Behind the collet of a tool holder, an adjustable stop sets how deep the cutter's shank goes in. z is in mm from the holder's gauge line, positive toward the cutter.

- Holder's hole: M20 x 2 from -6 to 18.5, crests 18 across; then plain, 21 across.
- Collet: face at 81.2; rear end at 35.2 open and 31.6 closed; bore 14, closing to 13.
- Shanks must be backed at any depth from 38 to 50 behind the collet's face.
- However it is set, the stop must not hold the collet off its seat.
- It is turned from behind through a 10.2 hole, which the pull stud closes in use, or from the front through the empty collet.
- Two nylon plugs, 4 across and 3.8 long, brake it. Their outer ends must stand 9.8 from the axis.
- Load: shanks pushed home by hand; 10,000 rpm, so it must be balanced.
- Coolant reaches it. Yearly need: 2,000.

Reaching into a 13 mm bore while running in an M20 thread calls for two diameters: a threaded head 12 long and a solid pin 10 across and 22 long. The pin covers depths from 36 to 51 behind the open collet's face, at 81.2. Closing to 13 draws that face back 3.6 while the shank stays on the pin, so a 13 mm shank ends up 3.6 less deep than it was set. At 36 the plugs, 5 from the rear face, are still inside the holder's thread.

So a 13 mm shank is backed only from 32.4 to 47.4 behind the closed collet's face, which misses the 50 asked for. The pin must become 19 long instead of 22, and the plugs must sit 4 from the rear face instead of 5. The pin then covers 38 to 54 with the collet open and 34.4 to 50.4 with it closed to 13, and at 38 the plugs are as far inside the thread as they now are at 36.

The short head keeps the collet safe. When the screw runs out of its thread, the head's front is at about 30.5, and the closed collet ends at 31.6.

From behind, an 8 mm key fits a blind hexagon 6 deep, with 2 mm of drilled chip room beyond for the broach. From the front, a screwdriver fits a 1.5 mm slot in the pin.

The plug pockets lie opposite each other for balance. Their flat floors are 6 from the axis, which leaves 1.95 of wall to the hexagon. They are 3.9 across, so the plugs press in.

It is turned from 42CrMo4, hardened so that key and slot last, and blackened.

CAD program (FreeCAD, mm):

```python
"""Stop screw. Here z starts at its rear face, not at the gauge line, and is positive toward the cutter."""

import math

import FreeCAD as App
import Part
from FreeCAD import Vector

EDGE = 0.5
STOP_D = 20
STOP_HEAD_L = 12
STOP_EDGE = 1.5
STOP_PIN_D, STOP_PIN_R, STOP_L = 10, 0.5, 34
STOP_HEX, STOP_HEX_L, STOP_HOLE_L, STOP_SINK_D = 8.1, 6, 8, 10  # blind socket for an 8 mm key from the rear
STOP_SLOT_W, STOP_SLOT_L = 1.5, 1.5  # for a screwdriver through the collet, while the stud is fitted
DRILL_SLOPE = math.tan(math.radians(20))
PLUG_HOLE_D = 3.9
PLUG_FLOOR = 6
PLUG_Z = 5
PLUG_ANGLES = (0, 180)


def section(*points):
    """Line through the (diameter, z) corners of half an axial section."""
    return Part.makePolygon([Vector(d / 2, 0, z) for d, z in points])


outline = section(
    (STOP_PIN_D, STOP_HEAD_L + STOP_PIN_R),
    (STOP_PIN_D, STOP_L - EDGE),
    (STOP_PIN_D - 2 * EDGE, STOP_L),
    (0, STOP_L),
    (0, STOP_HOLE_L + STOP_HEX / 2 * DRILL_SLOPE),
    (STOP_HEX, STOP_HOLE_L),
    (STOP_HEX, (STOP_SINK_D - STOP_HEX) / 2),
    (STOP_SINK_D, 0),
    (STOP_D - 2 * STOP_EDGE, 0),
    (STOP_D, STOP_EDGE),
    (STOP_D, STOP_HEAD_L - STOP_EDGE),
    (STOP_D - 2 * STOP_EDGE, STOP_HEAD_L),
    (STOP_PIN_D + 2 * STOP_PIN_R, STOP_HEAD_L),
)
# Fillet between the head and the pin
x, z = STOP_PIN_D / 2 + STOP_PIN_R, STOP_HEAD_L + STOP_PIN_R
d = STOP_PIN_R * math.sqrt(0.5)
fillet = Part.Arc(Vector(x, 0, STOP_HEAD_L), Vector(x - d, 0, z - d), Vector(STOP_PIN_D / 2, 0, z)).toShape()
profile = Part.Face(Part.Wire(outline.Edges + [fillet]))
screw = profile.revolve(Vector(0, 0, 0), Vector(0, 0, 1), 360)

# Key socket and screwdriver slot
hex_r = STOP_HEX / 2 / math.cos(math.radians(30))
hexagon = [Vector(hex_r * math.cos(math.radians(60 * i)), hex_r * math.sin(math.radians(60 * i)), 0) for i in range(6)]
socket = Part.Face(Part.makePolygon(hexagon + hexagon[:1])).extrude(Vector(0, 0, STOP_HEX_L))
screw = screw.cut(socket)
slot = Part.makeBox(STOP_D, STOP_SLOT_W, STOP_SLOT_L, Vector(-STOP_D / 2, -STOP_SLOT_W / 2, STOP_L - STOP_SLOT_L))
screw = screw.cut(slot)

# Countersunk pockets for the plugs
mouth = Vector(0, -STOP_D / 2, PLUG_Z)
inward = Vector(0, 1, 0)
hole = Part.makeCylinder(PLUG_HOLE_D / 2, STOP_D / 2 - PLUG_FLOOR, mouth, inward)
sink = Part.makeCone(PLUG_HOLE_D / 2 + EDGE, PLUG_HOLE_D / 2, EDGE, mouth, inward)
pocket = hole.fuse(sink)
for angle in PLUG_ANGLES:
    screw = screw.cut(pocket.rotated(Vector(0, 0, 0), Vector(0, 0, 1), angle))

result = screw
Part.show(result)
```
